Over hard stops and floor joints, a 5 kg battery in a mobile robot must stay where it is; this part holds it from above. Heights are from the floor, x and y from the battery's centre. The battery's top is at 155 mm and it reaches to x = ±65. A foam pad, 6 mm thick when free, lies on it and should be squeezed to 4 mm. Two steel ledges at 73 mm have 5.5 mm holes at x = ±104, y = ±18, with room out to x = ±125. A plate lies above at 168 mm, and the battery's plug needs everything beyond y = 80. Expect 100 N upward or along x. 40 are built a year.

The strap has to reach over the battery from ledge to ledge, so it is a hat section: two feet, two legs and a flat top, bent from one laser-cut strip. No tool is needed for 40 a year.

The top's underside must be at 155 + 4 = 159 mm to squeeze the pad by a third. With 2 mm sheet the top ends at 161 mm, 7 mm under the plate. The legs' inner faces are at x = ±65.5, so the battery can shift only 0.5 mm along x before they stop it.

The strip is 60 mm wide, well clear of the plug, and leaves room for two screws in each foot. If 100 N press up, spread over the top, taken as a plain beam of 135 mm, the stress is 1,690 / 40 = 42 MPa. The feet bend more: 50 N on a lever of 104 - 66.5 = 37.5 mm make 1,875 N mm, and beside the two holes only 49 mm of width is left, so the stress there is 1,875 / 32.7 = 57 MPa. If 100 N push along x at the top, each leg takes 50 N, 86 mm above its foot. Even if the top did nothing to keep the legs from turning, that would be 4,300 / 32.7 = 132 MPa at the holes. All three are below the 160 MPa that 5052-H32 bears before it yields. That alloy also takes the 2 mm inner bend radius.

The model, in CadQuery:

```python
"""Battery strap. z = 0 is the underside of its feet, 73 mm above the floor."""

import cadquery as cq


PLATE_Z = 37
BRIDGE_Z = 70
BRIDGE_T = 3
BATTERY = (130, 196, 118)
BATTERY_GAP = 0.5
PAD_SQUEEZED = 4
STRAP_W, STRAP_T, STRAP_FOOT, STRAP_SCREW = 60, 2, 113, (104, 18)
CLEAR = {3: 3.4, 4: 4.5, 5: 5.5, 6: 6.6}

BAY = (BATTERY[0] + 2 * BATTERY_GAP, BATTERY[1] + 2 * BATTERY_GAP)


def hat(foot, leg, high, t):
    """The sharp outline of a hat section: feet out to foot, legs inside leg, top under high."""
    over = [(foot, t), (leg, t), (leg, high)]
    under = [(foot, 0), (leg - t, 0), (leg - t, high - t)]
    over += [(-x, z) for x, z in over[::-1]]
    under += [(-x, z) for x, z in under[::-1]]
    return over + under[::-1]


STRAP_H = PLATE_Z + BATTERY[2] + PAD_SQUEEZED + STRAP_T - BRIDGE_Z - BRIDGE_T


def is_bend(edge):
    return abs(edge.Center().x) < STRAP_FOOT - 1


def is_inner(edge):
    return STRAP_T / 2 < edge.Center().z < STRAP_H - STRAP_T / 2


strap = (
    cq.Workplane("XZ")
    .polyline(hat(STRAP_FOOT, BAY[0] / 2 + STRAP_T, STRAP_H, STRAP_T))
    .close()
    .extrude(STRAP_W / 2, both=True)
)

# the inner radius of each bend is the sheet's thickness
strap = strap.edges("|Y").filter(lambda e: is_bend(e) and is_inner(e)).fillet(STRAP_T)
strap = strap.edges("|Y").filter(lambda e: is_bend(e) and not is_inner(e)).fillet(2 * STRAP_T)

screws = (
    cq.Workplane("XY")
    .rarray(2 * STRAP_SCREW[0], 2 * STRAP_SCREW[1], 2, 2)
    .circle(CLEAR[5] / 2)
    .extrude(STRAP_T)
)

result = strap.cut(screws)
```
